Two contact gauges at each grinding station compare the heights of wafer and chuck in steps of 0.5 µm or finer. The saddle joins both to one post. Datum: post axis, z = 0 at the post's top, x away from the turntable.
- Post: 36 mm diameter, two M5 threads at x ±11.
- Gauge heads: 28 mm wide, from x −67 to 18, centred on y ±16.5, undersides at z 10. Each has two M4 screws from above, at x −35 and 8, which stand out 8 mm below it.
- Each head weighs 0.5 kg; its stylus presses with about 1 N at x −213.
- Turntable dividers sweep past at z −3, as close as 43 mm to the post axis.
- A wheel guard of 222 mm diameter stands at x −126, y +136 at one station and y −136 at the other.
- Spray of deionised water and silicon slurry.
- 120 a year.

Both gauges sit on one plate, so any growth of the post moves both readings together and drops out of the comparison.

The dividers pass only 3 mm below the post's top, so nothing may hang down. That makes the saddle a flat plate, 85 × 61 × 10 mm, milled from 304, which stands the wet slurry without a coating.

The two M5 screws into the post lie partly under the gauge heads. Their heads are 5 mm high and sit in counterbores 6 mm deep, which leaves 4 mm of steel to clamp. The saddle therefore goes on before the gauges.

The four M4 threads go right through. The screws use 8 mm of them and end 2 mm above the post, so they can't jack the plate off its seat.

The plate is symmetrical about its long axis, so one part serves both stations. Its nearest corner stays about 11 mm from the wheel guard.

CAD program (OpenSCAD, mm):

```openscad
// Gauge saddle.

$fn = 96;
eps = 0.01;

CLEAR = 5.5;  // M5
COUNTERBORE = 10;  // M5
PROBE_PITCH = 33;
GAUGE_POST = 36;
SADDLE_T = 10;
GAUGE_HEAD = [[-67, 18], 28];  // x ends, width
SADDLE_SCREWS = span(22);  // x
SADDLE_GRIP = 4;  // from the head's seat to the start of the thread
GAUGE_HEAD_SCREWS = [-35, 8];  // x
GAUGE_HEAD_THREAD = 4;

function span(size, middle = 0) = [middle - size / 2, middle + size / 2];

// A box between coordinates; r rounds the edges that run along z.
module block(xs, ys, zs, r) {
    translate([xs[0], ys[0], zs[0]])
        linear_extrude(zs[1] - zs[0])
            offset(r) offset(delta = -r)
                square([xs[1] - xs[0], ys[1] - ys[0]]);
}

// Clearance hole and counterbore.
module drill() {
    translate([0, 0, -eps])
        cylinder(d = CLEAR, h = SADDLE_T + 2 * eps);
    translate([0, 0, SADDLE_GRIP])
        cylinder(d = COUNTERBORE, h = SADDLE_T - SADDLE_GRIP + eps);
}

// Tapped hole through the plate.
module tap() {
    translate([0, 0, -eps])
        cylinder(d = GAUGE_HEAD_THREAD, h = SADDLE_T + 2 * eps);
}

module saddle() {
    difference() {
        block([GAUGE_HEAD[0][0], GAUGE_POST / 2], span(PROBE_PITCH + GAUGE_HEAD[1]), [0, SADDLE_T], r = 4);
        for (x = SADDLE_SCREWS)
            translate([x, 0, 0]) drill();
        for (x = GAUGE_HEAD_SCREWS, y = span(PROBE_PITCH))
            translate([x, y, 0]) tap();
    }
}

saddle();
```
